A drone's onboard computer gives off 10 W and needs a cooler under the roof grille. Air outside may reach 40 °C.

Datum: the middle of the chip, at the cooler's underside.

- Chip: 19 x 19 mm, touching through a soft thermal pad 0.8 mm thick when squeezed.
- Four posts, 5 mm across with M2 threads, end at the datum's height at (±16, ±24).
- Cable sockets on the board rise 0.9 mm above the datum from x = ±22 outward.
- A fan, 40 x 40 x 7 mm, sits on top, held by M2 screws at (−16, −16) and (16, 16).
- The grille's underside is 18.4 mm above the datum, and the fan needs an air gap to it.

One per aircraft, 200 a year.

The sockets limit the width and the roof limits the height. A 41 mm width stays 1.5 mm clear of the sockets on each side. A height of 8 mm plus the fan's 7 leaves 3.4 mm under the grille.

Straight fins come ready-made in stock 6063 comb profile, so I saw off 60 mm and only mill the screw places. There are ten fins, 1.2 mm thick at 4 mm pitch, on a 2 mm base. Before the screw places are milled, their sides add up to 10 x 2 x 6 x 60 = 7,200 mm², about three times the base. The pad itself costs 10 x 0.0008 / (5 x 0.000361) = 4.4 K, taking 5 W/m K for it.

The four mounting screws fall among the fins, so a 6 mm wide well is milled from each side to seat an M2 head on the base. The fan's screws pass between the fins at 14 and 18 mm into M2 threads in the base, so no fin is cut for them. The program draws these threads as plain 2 mm holes; they are drilled 1.6 mm and tapped.

CAD program (CadQuery, mm):

```python
"""Heat sink."""

import math
import cadquery as cq

CORNERS = [(-1, -1), (1, -1), (1, 1), (-1, 1)]  # signs of x and y
SINK_W, SINK_L, SINK_BASE, SINK_H = 41, 60, 2, 8
FINS, FIN_T, FIN_PITCH = 10, 1.2, 4
SINK_HOLES, SINK_HOLE_D, SINK_WELL = [(sx * 16, sy * 24) for sx, sy in CORNERS], 2.4, 6
FAN_HOLES = [(-16, -16), (16, 16)]

result = (
    cq.Workplane("XY")
    .box(SINK_W, SINK_L, SINK_BASE, centered=(True, True, False))
    .faces(">Z")
    .workplane(origin=(0, 0, SINK_BASE))
    .rarray(FIN_PITCH, 1, FINS, 1)
    .rect(FIN_T, SINK_L)
    .extrude(SINK_H - SINK_BASE)
    # room for the screws' heads
    .pushPoints([(x + math.copysign(SINK_WELL, x), y) for x, y in SINK_HOLES])
    .slot2D(3 * SINK_WELL, SINK_WELL)
    .cutBlind(SINK_H)
    .pushPoints(SINK_HOLES)
    .hole(SINK_HOLE_D)
    .pushPoints(FAN_HOLES)
    .hole(2)
)
```
